In a motor's parking brake, springs clamp a lined disc against a fixed face. We need the part with that face, 20,000 a year.

Positions are from the shaft's axis, with angles seen from its output end.
- The lining touches it between 31 and 41 mm diameter, with up to 106 N and 0.7 N m.
- Three spacers, 4.5 mm across, carry it on a 47 mm circle at 30, 150 and 270°, with M2.5 screws through them.
- The disc's square hub, 25.8 mm over its rounded corners, turns inside it.
- Two 0.8 mm leads pass at 90°, 23.5 mm from the axis and 2 mm apart. They must never reach the lining.
- A fixed 2.4 mm peg enters at 210° on the 47 mm circle, to set the brake's angle.
- Room: a 55 mm bore round it, and 2.85 mm from the spacers to a fixed tube in front.
- Fitted by hand, so a wrong way up should not be possible.

A flat steel ring does the job, so I blank it from S235. It is then drilled and ground flat on both faces to 2.3 mm, because the brake's gap depends on its flatness. In the 2.85 mm of room that leaves 0.55 mm to the tube.

It is 52 mm across, with a 27.5 mm bore that clears the hub's corners by 0.85 mm. The lining bears wholly on solid metal.

Three 2.7 mm holes take the screws. At the screws, the 0.7 N m is 30 N shared by three.

The leads pass through a notch 5 mm wide, cut in to a radius of 22.5 mm. Its floor keeps 2 mm of steel between them and the lining.

The peg has a 3 mm hole at 210°, and I add a second at 330°. The plate is then symmetrical about the notch and works either way up.

CAD program (FreeCAD, mm):

```python
"""Brake plate. With two holes for the fixed peg it fits either way up."""

import FreeCAD as App
import Part
from FreeCAD import Vector
from math import cos, radians, sin

GUARD_PEG_HOLE = 3
BRAKE_PCD = 47
SPACER_ANGLES = (30, 150, 270)
PEG_ANGLES = (210, 330)
LEAD_ANGLE = 90
LEAD_SLOT_W = 5
LEAD_NOTCH_R = 22.5
PLATE_D = 52
PLATE_T = 2.3
PLATE_BORE = 27.5
SPACER_BORE = 2.7


def polar(r, angle):
    return r * cos(radians(angle)), r * sin(radians(angle))


def brake_plate_outline(outside, bore, thickness):
    """A disc with a notch that holds the leads off the lining. Forks would ride on the spacers; this plate has none."""
    disc = Part.makeCylinder(outside / 2, thickness)
    notch = Part.makeBox(10, LEAD_SLOT_W, thickness, Vector(LEAD_NOTCH_R, -LEAD_SLOT_W / 2, 0))
    notch.rotate(Vector(0, 0, 0), Vector(0, 0, 1), LEAD_ANGLE)
    disc = disc.cut(notch)
    # the upright edges of the notch, inner and outer
    corners = [e for e in disc.Edges
               if abs(e.Length - thickness) < 1e-6 and abs(e.CenterOfMass.y) > 1e-6]
    disc = disc.makeFillet(1, corners)
    return disc.cut(Part.makeCylinder(bore / 2, thickness))


plate = brake_plate_outline(PLATE_D, PLATE_BORE, PLATE_T)
holes = [Part.makeCylinder(SPACER_BORE / 2, PLATE_T, Vector(*polar(BRAKE_PCD / 2, a), 0))
         for a in SPACER_ANGLES]
holes += [Part.makeCylinder(GUARD_PEG_HOLE / 2, PLATE_T, Vector(*polar(BRAKE_PCD / 2, a), 0))
          for a in PEG_ANGLES]

result = plate.cut(holes)
Part.show(result)
```
